A walk-behind machine is steered by a hinged tiller, which must step backward on its way up to give the operator room. You have the slanting middle piece.

Measured from the tiller's hinge, in side view, the lower piece rises straight up and its centreline ends 90 mm above the hinge. The upper piece starts 76 mm further back and 165 mm above the hinge, and also runs straight up. Both are rectangular tubes, 50 mm fore and aft, 30 mm across, 3 mm wall.

The operator may push or pull with 300 N, in any direction, at grips 440 mm above the hinge. It stands in the rain. We build 150 a year.

A length of the same 50 × 30 × 3 mm tube in S355 lets the walls meet all round at both joints. It is sawn and welded, which needs no bending tool.

The centreline runs 76 mm back and 75 mm up, so it is 107 mm long and leans 45° from the upright. Each end is cut at half that angle, about 23°, so that the cut faces of neighbouring tubes match. The tiller bends one way and then back, so the two cuts are parallel and one saw setting does both.

A level push loads the lower joint most when it is diagonal, for then both bendings add at a corner of the tube. Sideways, across the 30 mm width, it gives 300 N × 350 mm / 3,800 mm³ = 28 MPa; fore and aft, 300 N × 350 mm / 5,100 mm³ = 21 MPa; diagonally, at most √(28² + 21²) = 35 MPa. Strength is ample; the wall is chosen to match its neighbours for welding.

CAD program (FreeCAD, mm):

```python
"""Tiller crank, drawn along z. The origin is the centre of its lower joint, 90 above the hinge; in place, z points backward and up, x backward and down."""

import math
import FreeCAD as App
import Part
from FreeCAD import Vector

TILLER_LINE = [(0, -28), (0, 90), (-76, 165), (-76, 295)]
TILLER_TUBE = (50, 30, 3)


def heading(a, b):
    return math.degrees(math.atan2(b.y - a.y, b.x - a.x))


def oblong(x0, x1, y0, y1, z0, z1, radius):
    """A bar along z with rounded corners."""
    bar = Part.makeBox(x1 - x0, y1 - y0, z1 - z0, Vector(x0, y0, z0))
    return bar.makeFillet(radius, [e for e in bar.Edges if e.BoundBox.ZLength > 1])


def hollow_section(width, height, wall, z0, z1, mitres=(0, 0)):
    """A length of rectangular tube along z; each mitre leans its cut along x."""
    x, y = width / 2, height / 2
    low, high = z0 - 2 * width, z1 + 2 * width
    tube = oblong(-x, x, -y, y, low, high, 2 * wall).cut(
        oblong(wall - x, x - wall, wall - y, y - wall, low, high, wall))
    rise0, rise1 = [width * math.tan(math.radians(mitre)) for mitre in mitres]
    side = Part.makePolygon([
        Vector(-width, -height, z0 - rise0),
        Vector(width, -height, z0 + rise0),
        Vector(width, -height, z1 + rise1),
        Vector(-width, -height, z1 - rise1),
        Vector(-width, -height, z0 - rise0),
    ])
    return tube.common(Part.Face(side).extrude(Vector(0, 2 * height, 0)))


def legs(line):
    """Start, heading, length and both mitres of each leg of a mitred tube along line."""
    points = [Vector(x, y, 0) for x, y in line]
    ways = [heading(a, b) for a, b in zip(points, points[1:])]
    turns = [0, *[(b - a) / 2 for a, b in zip(ways, ways[1:])], 0]
    return [(a, way, (b - a).Length, (turns[k], -turns[k + 1])) for k, (a, b, way) in enumerate(zip(points, points[1:], ways))]


TILLER_LEGS = legs(TILLER_LINE)
k = 1

result = hollow_section(*TILLER_TUBE, 0, TILLER_LEGS[k][2], TILLER_LEGS[k][3])
Part.show(result)
```
